- Holds six IEC LR6 cells (up to 14.5 × 50.5 mm, drawn 50.3 long) in series in the back of a model's head; they are changed from above.
- Datum: middle of the lower front edge; x right, y rearward, z up, in mm.
- Neighbours: bulkhead at y = 0, side panels at x = ±44, receiver at y = 59.
- Friction pins, reaching 7.9 in: front x ±32, z 4 and 20; each side (y, z) = (28, 12), (28, 28), (44, 20); rear x 32, z 4 and 20.
- Eaves cover x beyond ±28 back to y = 40, with their underside at z = 32.1.
- Contacts: 2.5 studs through the end walls; spring and pip take 5.3 of length. The two end terminals have solder tags 5.5 from their studs, each with a 2.4 hole for its wire: minus through the rear wall, plus through the floor.
- Cover: two hooks, 5 × 1.4, at the front, and one M3 screw in a 4 × 4 brass insert.
- Switch: 7 × 11 opening, from above.
- Load: 138 g of cells; the pins at y = 44 each take 5 N rearward.
- One a year.

At a pitch of 16 mm, six cells in one row would be 94.5 mm wide, more than the 88 mm between the panels. Three columns of two need a bay only 47.4 mm wide. Its length is 50.3 + 5.3 = 55.6 mm, which with two 1.6 mm end walls fills the 59 mm. A cell of the full 50.5 mm presses its spring 0.2 mm further. Dividers up to z = 24 keep the columns apart.

In each column the upper cell lies opposite to the lower, and a plain bay wouldn't show which way round they go. The contacts also close on a cell put in backwards; it is then charged by the other five, and may leak or burst. Plus and minus signs for the lower cells, 6 mm across, are therefore sunk 0.4 mm into the floor under each. A plan of the upper layer, 16 × 7 mm, is sunk equally deep into the right wing's roof behind the cover screw, where the lower cells don't hide it. Under the signs, 0.8 mm of floor and roof remains.

The narrow bay leaves a hollow wing on each side for the pins. A pin passes a 1.6 mm outer wall, a 4 mm gap and a 1 mm inner wall, and its beads spring out behind that. Two walls hold it square with little material. The wings are open below, so liquid resin drains out after printing and the wiring can be reached.

The eaves hide the wings' front part. Switch and cover screw therefore sit behind them, at y = 48 and 46. The insert has a boss under the 1.2 mm roof, and two slots in the front wall take the hooks.

As a one-off with thin walls and holes on four sides, it is printed in resin.

The model, in build123d:

```python
"""Battery box."""

import functools
import math
from collections import namedtuple
from build123d import *

PITCH = 8
BEAM_T = 7.8
GAP = 0.1  # each piece stays this far inside its module
HOLE = 4.9
RECESS, RECESS_DEPTH, LEAD_IN = 5.8, 0.7, 0.3  # the recess has a sloping floor, which leads a pin in
CATCH = 3.0  # a side hole runs this far and GAP past its middle, through the wall behind which a pin's beads spring out
AXLE = 4.8
AXLE_ARM = 1.8
AXLE_GRIP, CROSS_FLARE = 0.08, 0.3
CROSS_GRIP = {"cross": AXLE_GRIP, "gear cross": AXLE_GRIP, "light cross": 0.05}
GLUE_PLAY = 0.1
BOX_W, BOX_L, BOX_H, BOX_WALL, END_WALL = 11 * PITCH, 59, 4 * PITCH, 1.2, 1.6
CELL_D = 14.5
CELL_PITCH = 16
BAY_W = 47.4
DIVIDER_L = 39
DIVIDER_H = 24
WING_SLOT, WING_RIB = (1.7, 5.7), 1  # from the box's face: the gap between the two walls that a pin passes, and the inner wall
STUD = 2.5
TAG_AT = 5.5
COVER_TONGUE = (5, 1.4)
COVER_SCREW_AT = (31, 46)
INSERT_D = 4
INSERT_L = 4
KEEPER_D = 6
KEEPER_T = 0.8
SWITCH_AT = (-31, 48)
SWITCH_BODY = (7, 11, 7)
MARK_DEPTH = 0.4
FLOOR_SIGNS, PLAN_SIGNS = (6, 1.2, CELL_PITCH, 36), (3, 0.8, 6.5, 4)  # a sign's size and stroke, and the signs' pitch across and along the cells
PLAN_AT = (34.4, 54.7)  # on the right wing's roof, behind the ear of the cover
X, Y, Z = Vector(1, 0, 0), Vector(0, 1, 0), Vector(0, 0, 1)


def heading(degrees, first=X, second=Y):
    return first * math.cos(math.radians(degrees)) + second * math.sin(math.radians(degrees))


Bore = namedtuple("Bore", "kind plane")


def hole(kind, x, y, z=0, mouth=Z, across=None):
    across = across or (X if abs(mouth.Z) > 0.9 else Z)
    return Bore(kind, Plane((x * PITCH, y * PITCH, z * PITCH), x_dir=across, z_dir=mouth))


def cross_section(grow):
    with BuildSketch() as section:
        Rectangle(2 * AXLE, AXLE_ARM + grow)
        Rectangle(AXLE_ARM + grow, 2 * AXLE)
        Circle((AXLE + grow) / 2, mode=Mode.INTERSECT)
    return section.sketch


@functools.cache
def hole_shape(kind):
    floor = BEAM_T / 2 - RECESS_DEPTH
    mouth = [(HOLE / 2, floor - LEAD_IN), (RECESS / 2, floor), (RECESS / 2, PITCH / 2), (0, PITCH / 2)]
    far_end = {"pin": [(r, -z) for r, z in mouth[::-1]], "side": [(0, -CATCH - GAP), (HOLE / 2, -CATCH - GAP)]}
    with BuildPart() as tool:
        if kind in far_end:
            with BuildSketch(Plane.XZ):
                Polygon(*far_end[kind], *mouth, align=None)
            revolve(axis=Axis.Z)
        elif kind == "socket":
            extrude(cross_section(-AXLE_GRIP).moved(Pos(0, 0, -PITCH / 2)), amount=PITCH)
        else:
            extrude(cross_section(-CROSS_GRIP[kind]), amount=PITCH / 2, both=True)
        for side in (-1, 1) if kind == "gear cross" else ():
            throat, mouth = cross_section(-2 * GAP), cross_section(2 * CROSS_FLARE)
            loft([throat.moved(Pos(0, 0, side * (PITCH / 2 - 2 * CROSS_FLARE))).face(), mouth.moved(Pos(0, 0, side * PITCH / 2)).face()], ruled=True)
    return tool.part.solid()


def bores(holes):
    return [hole_shape(h.kind).moved(h.plane.location) for h in holes]


BOX_HOLES = ([hole("side", 4 * s, 0.5, z, mouth=-Y) for s in (-1, 1) for z in (0.5, 2.5)]
             + [hole("side", 5 * s, y, z, mouth=X * s) for s in (-1, 1) for y, z in ((3.5, 1.5), (3.5, 3.5), (5.5, 2.5))]
             + [hole("side", 4, BOX_L / PITCH - 0.5, z, mouth=Y) for z in (0.5, 2.5)])
LOWER_LAYER, UPPER_LAYER = BOX_WALL + CELL_D / 2, BOX_WALL + 1.5 * CELL_D
CELLS = [(column * CELL_PITCH, z) for column in (1, 0, -1) for z in ((UPPER_LAYER, LOWER_LAYER) if column else (LOWER_LAYER, UPPER_LAYER))]
TONGUES_AT, TONGUE_DROP, WIRE_HOLE = (-CELL_PITCH / 2, CELL_PITCH / 2), 3, 2.4


def on_end_wall(cell, rear):
    """Where a cell's axis meets the bay's front or rear wall."""
    x, z = cell
    inset = GAP + END_WALL
    return Vector(x, BOX_L - inset if rear else inset, z)


BRIDGES = [(on_end_wall(a, k % 2), on_end_wall(b, k % 2), k % 2) for k, (a, b) in enumerate(zip(CELLS, CELLS[1:]))]  # the pip's place, the spring's, and which wall
MINUS_AT, PLUS_AT = on_end_wall(CELLS[0], True), on_end_wall(CELLS[-1], True)
MINUS_TAG, PLUS_TAG = MINUS_AT + heading(45, X, Z) * TAG_AT, PLUS_AT - heading(45, X, Z) * TAG_AT
FLOOR_HOLE = Vector(PLUS_TAG.X, PLUS_TAG.Y - WIRE_HOLE / 2 - 2 * GAP)
END_HOLES = ([((pip + spring) / 2, STUD + GLUE_PLAY, rear) for pip, spring, rear in BRIDGES]
             + [(MINUS_AT, STUD + GLUE_PLAY, True), (PLUS_AT, STUD + GLUE_PLAY, True), (MINUS_TAG, WIRE_HOLE, True)])


def end_wall_cores():
    """For the front wall and for the rear one: what forms their holes, and the slots for the cover's tongues."""
    walls, (wide, thick) = [], COVER_TONGUE
    for rear in (False, True):
        with BuildPart() as cores:
            for place, across, wall in END_HOLES:
                if wall == rear:
                    with Locations(place + Y * (END_WALL if rear else -END_WALL) / 2):
                        Cylinder(across / 2, END_WALL + 2 * GAP, rotation=(90, 0, 0))
            for x in () if rear else TONGUES_AT:
                with Locations((x, GAP + END_WALL / 2, BOX_H - TONGUE_DROP + thick / 2)):
                    Box(wide + 4 * GAP, END_WALL + 2 * GAP, thick + 2 * GAP)
        walls.append(cores.part)
    return walls


def polarity_signs():
    """A plus and a minus for each cell: in the bay's floor for the lower layer, and in the right wing's roof, as a plan, for the upper one."""
    with BuildPart() as signs:
        for k, (x, z) in enumerate(CELLS):
            if z == UPPER_LAYER:
                middle, (size, stroke, across, along) = Vector(*PLAN_AT, BOX_H), PLAN_SIGNS
            else:
                middle, (size, stroke, across, along) = Vector(0, BOX_L / 2, BOX_WALL), FLOOR_SIGNS
            column = middle + X * (across * x / CELL_PITCH)
            plus = Y * (along / 2 if k % 2 else -along / 2)  # the first cell has its plus end forward, the next one rearward, and so on
            with Locations(column + plus, column - plus):
                Box(size, stroke, 2 * MARK_DEPTH)
            with Locations(column + plus):
                Box(stroke, size, 2 * MARK_DEPTH)
    return signs.part


cuts = bores(BOX_HOLES) + end_wall_cores() + [polarity_signs()]
(outer, inner), near, roof = WING_SLOT, BAY_W / 2 + BOX_WALL - 0.3, BOX_H - BOX_WALL
far, rib = BOX_W / 2 - outer, inner + WING_RIB / 2
with BuildPart() as part:
    with BuildSketch(Plane.XY.offset(BOX_H)):
        with Locations((0, BOX_L / 2)):
            RectangleRounded(BOX_W - 2 * GAP, BOX_L - 2 * GAP, 1.5)
    extrude(amount=-BOX_H)
    with BuildSketch(Plane.XY.offset(BOX_H)):  # the bay
        with Locations((0, BOX_L / 2)):
            Rectangle(BAY_W, BOX_L - 2 * GAP - 2 * END_WALL)
    extrude(amount=BOX_WALL - BOX_H, mode=Mode.SUBTRACT)
    with BuildSketch(Plane.XY.offset(BOX_WALL)):  # dividers between the columns
        with Locations((0, BOX_L / 2)):
            with GridLocations(CELL_PITCH, 0, 2, 1):
                Rectangle(BOX_WALL + 2 * GAP, DIVIDER_L)
    extrude(amount=DIVIDER_H - BOX_WALL)
    with BuildSketch():  # the wings
        with Locations((0, BOX_L / 2)):
            with GridLocations(near + far, 0, 2, 1):
                Rectangle(far - near, BOX_L - 2 * outer)
            with GridLocations(BOX_W - 2 * rib, 0, 2, 1):
                Rectangle(WING_RIB, BOX_L, mode=Mode.SUBTRACT)
        with Locations((0, rib)):
            Rectangle(BOX_W - 2 * rib, WING_RIB, mode=Mode.SUBTRACT)
        with Locations((0, BOX_L - rib)):
            Rectangle(BOX_W / 2 - rib, WING_RIB, align=(Align.MIN, Align.CENTER), mode=Mode.SUBTRACT)
    extrude(amount=roof, mode=Mode.SUBTRACT)
    with BuildSketch(Plane.XY.offset(roof)):  # the boss for the cover's insert
        with Locations(COVER_SCREW_AT):
            Circle(INSERT_D + 2 * GAP)
    extrude(amount=-INSERT_L - 2)
    with Locations((*COVER_SCREW_AT, BOX_H)):
        CounterBoreHole(INSERT_D / 2, KEEPER_D / 2 + 2 * GAP, KEEPER_T + 2 * GAP, KEEPER_T + 2 * GAP + INSERT_L + 1)
    with Locations((*SWITCH_AT, BOX_H)):
        Box(*SWITCH_BODY[:2], 4 * BOX_WALL, mode=Mode.SUBTRACT)
    with Locations(FLOOR_HOLE):
        Cylinder(WIRE_HOLE / 2, 4 * BOX_WALL, mode=Mode.SUBTRACT)
    add(cuts, mode=Mode.SUBTRACT)

result = part.part
```
